This wheel moves 8 L/min of farm chemicals at 1.6 bar in a sealed pump, turning at 10,000 rpm. It runs in a 42.3 mm chamber; measured from the chamber's floor, where liquid enters through a 12 mm hole, a fixed wall closes the chamber at 12 mm. Seen from that wall, the wheel turns clockwise, toward the outlet. A ring magnet of 30 × 14 × 3 mm, with chamfered outer edges, must turn with the wheel and face that wall from 0.9 mm away. It follows a second magnet behind the wall and slips at 0.18 N m. The wheel runs on a flanged carbon bush, 7 mm outside and 6.9 mm long, which starts 3.5 mm above the floor; its 9 mm flange, 1.5 mm thick, is at the wall's end. Yearly need: 60,000.

**Diameter.** The disc is 39 mm across and the vanes reach 37.6 mm. Their tips move at 0.0188 × 1,047 = 19.7 m/s, and ρu² is 3.9 bar. The 1.6 bar wanted is 41% of that, within reach of a simple open wheel. The disc leaves about 1.6 mm to the chamber's wall.

**Vanes.** Six, 1.8 mm thick and swept back, stand on a 2 mm disc. They stop 0.7 mm above the chamber's floor, which limits leakage past their edges. An open wheel also passes small grit and leaves the mould in a straight pull.

**Torque.** Moving 8 L/min at 1.6 bar takes 21 W, or 0.02 N m, so even at low efficiency the coupling's 0.18 N m suffices.

**Magnet.** It is laid in the mould and the acetal flows round it. A rim 34 mm across closes over the chamfer and locks it in.

**Bush.** The hub's bore is 0.08 mm tighter than the carbon bush, which is pressed in until its flange seats.

The part in OpenSCAD (millimetres):

```openscad
/* Impeller. Turns clockwise about z, toward the outlet, with its vanes swept back.

The chamber's floor is at z = 4.5, and z points from there to the fixed wall.
*/

$fn = 96;
eps = 0.01;

PUMP_FLOOR = 4.5;
CHAMBER_D = 42;
CUP_Z = 16.5;
COUPLING = [30, 14, 3, 0.8];
CARBON_BUSH = [7, 4.05, 6.9, 9, 1.5];

WHEEL_Z = 8;
IMPELLER_BACK = CUP_Z - 0.9 - COUPLING[2];
face = IMPELLER_BACK - 2;

// A round boss from z0 to z1, up or down, narrowing by the draft as it goes.
// Its root carries on behind z0, into the part that it stands on.
module cone(d, z0, z1, draft = 0, root = 0) {
    length = abs(z1 - z0);
    translate([0, 0, z0])
        mirror([0, 0, z1 < z0 ? 1 : 0])
            translate([0, 0, -root])
                cylinder(h = length + root, r1 = d / 2 + root * tan(draft), r2 = d / 2 - length * tan(draft));
}

// A drafted vane with round ends at a and b.
module vane(a, b, width, z0, z1, draft) {
    hull()
        for (spot = [a, b])
            translate(spot) cone(width, z0, z1, draft, eps);
}

// The magnet's pocket, open through its bore; the plastic is moulded over the magnet's chamfer.
module magnet_pocket(z) {
    r = COUPLING[0] / 2;
    top = z + COUPLING[2];
    edge = COUPLING[3];
    rotate_extrude()
        polygon([
            [0, z], [r - edge, z], [r, z + edge],
            [r, top - edge], [r - edge, top],
            [r - edge, top + eps], [0, top + eps]
        ]);
}

module wheel() {
    difference() {
        union() {
            difference() {
                union() {
                    cone(CHAMBER_D - 3, face, IMPELLER_BACK);
                    cone(COUPLING[0] + 4, IMPELLER_BACK, IMPELLER_BACK + COUPLING[2], 1, eps);
                }
                magnet_pocket(IMPELLER_BACK);
            }
            cone(CARBON_BUSH[0] + 3.6, face, WHEEL_Z + 0.3, 1, eps);
            cone(CARBON_BUSH[0] + 3.6, IMPELLER_BACK, WHEEL_Z + CARBON_BUSH[2] - CARBON_BUSH[4], 1, eps);  // bears on the bush's flange
            for (k = [0:5])
                rotate([0, 0, 60 * k])
                    vane([7.3, 0], [16, 8], 1.8, face, PUMP_FLOOR + 0.7, 1);
        }
        cone(CARBON_BUSH[0] - 0.08, WHEEL_Z, CUP_Z);
    }
}

wheel();
```
